One reduction gear is to serve three places in a toy car, two in the drive and one in the steering, turning freely on a fixed 2 mm steel pin in grease. All teeth are module 0.6 at 20 degrees, with driving gears shifted out and driven ones in by 0.3 module: its large side is driven by 10 teeth at 12.6 mm or 12 teeth at 13.2 mm between centres, and its small side drives 32 teeth at 13.2 mm, 34 at 13.8 mm or a 60-tooth sector at 21.6 mm. The worst load is a stalled motor, 0.071 N m on this gear, passed to a wheel 4.6 mm wide; the tightest housing leaves 9.2 mm along the pin, and 300,000 are needed a year.

The centre distances fix 32 teeth on the large side and 12 on the small one. Wheel and pinion are moulded as one piece in acetal, which runs well on a steel pin.

Twelve teeth at 20 degrees would be undercut. A shift of 0.3 module is just enough to avoid that, and the wheel's opposite shift keeps the centre distances standard. At stall the pinion's teeth carry 0.071 / 0.0036 = 20 N. Over 4.6 mm, with a form factor of 0.3, that is 24 MPa, which acetal stands.

The wheel is 3 mm wide and the pinion 5.5. With a 0.5 mm hub on the back, which keeps the wheel's face off the housing, the length is 9.0 mm. A 1 mm recess in the wheel's front thins the web to 2 mm. The bore is 2.15 mm in the middle and opens slightly toward both ends, because two core pins meet there. The gate sits in a 0.7 mm pocket on the back, so its stub can't rub.

The part in build123d (millimetres):

```python
"""Spur gear."""

import math
from build123d import *

CUT = Mode.SUBTRACT
DRAFT = 1  # degrees, on bosses, ribs and walls
SLOPE = math.tan(math.radians(DRAFT))
PIN_BORE = 2.15
CORE = math.tan(math.radians(0.6))  # draft of core pins
SPUR = (0.6, 32, 12, 3, 5.5)
SHIFT = 0.3
BACKLASH = 0.12
STUB = 0.5
GEAR_GATE, GATE_SUNK = 4.6, 0.7  # a double gear is fed on its back at this radius; depth of the pocket for a gate's vestige


def rod(x, y, z0, z1, d):
    return Solid.make_cylinder(d / 2, abs(z1 - z0), Plane((x, y, min(z0, z1))))


def cone(x, y, z0, z1, d, slope=SLOPE):
    """A drafted boss or core: d across at its tip z1, wider toward z0."""
    return Solid.make_cone(d / 2 + slope * abs(z1 - z0), d / 2, abs(z1 - z0), Plane((x, y, z0), z_dir=(0, 0, z1 - z0)))


def pad(face, z0, z1, draft=DRAFT):
    """A face at z0 drawn to z1, narrowing by the draft."""
    face = Pos(0, 0, z0) * face
    face = face if face.normal_at().Z * (z1 - z0) > 0 else -face
    return Solid.extrude_taper(face, (0, 0, z1 - z0), draft) if draft else Solid.extrude(face, (0, 0, z1 - z0))


def polar(r, degrees, centre=(0, 0)):
    return centre[0] + r * math.cos(math.radians(degrees)), centre[1] + r * math.sin(math.radians(degrees))


def waisted(x, y, z0, z1, d):
    """A bore cored from both ends, d across in the middle."""
    return cone(x, y, z0, (z0 + z1) / 2, d, CORE) + cone(x, y, z1, (z0 + z1) / 2, d, CORE)


def teeth(module, count, shift, keep=None):
    """Involute teeth, 20 degrees, with one tooth on +X; keep: only so many to each side, as a sector."""
    pitch, pressure = module * count / 2, math.radians(20)
    base, tip, root = pitch * math.cos(pressure), pitch + module * (1 + shift), pitch - module * (1.25 - shift)
    involute = lambda r: math.tan(math.acos(base / r)) - math.acos(base / r)
    half = lambda r: math.degrees((module * (math.pi / 2 + 2 * shift * math.tan(pressure)) - BACKLASH / 2) / (2 * pitch) + involute(pitch) - involute(max(r, base)))
    start, edges, feet = max(base, root), [], []
    for k in range(count) if keep is None else range(-keep, keep + 1):
        at = lambda r, side: Vector(*polar(r, 360 * k / count + side * half(r)))
        for side in (-1, 1):
            edges.append(Edge.make_three_point_arc(at(start, side), at((start + tip) / 2, side), at(tip, side)))
            edges += [Edge.make_line(at(root, side), at(start, side))] if start > root else []
        edges.append(Edge.make_line(at(tip, -1), at(tip, 1)))
        feet += [at(root, -1), at(root, 1)]
    feet += feet[:1] if keep is None else [Vector()]
    edges += [Edge.make_line(a, b) for a, b in zip(feet[1::2], feet[2::2])]
    edges += [] if keep is None else [Edge.make_line(Vector(), feet[0])]
    return Face(Wire(edges))


def compound(module, wheel, pinion, wheel_w, pinion_w, shift=-SHIFT, stub=STUB, bore=PIN_BORE):
    with BuildPart() as gear:
        add(pad(teeth(module, wheel, shift), 0, wheel_w, 0))
        add(pad(teeth(module, pinion, SHIFT), wheel_w, wheel_w + pinion_w, 0))
        if stub:
            add(rod(0, 0, -stub, 0, 4.2))
            add(rod(0, 0, wheel_w - 1, wheel_w, module * wheel - 5) - rod(0, 0, 0, wheel_w, module * pinion + 2.4), mode=CUT)
        add([cone(GEAR_GATE, 0, 0, GATE_SUNK, 2.6), waisted(0, 0, -stub, wheel_w + pinion_w, bore)], mode=CUT)
    return gear.part


result = compound(*SPUR)
```
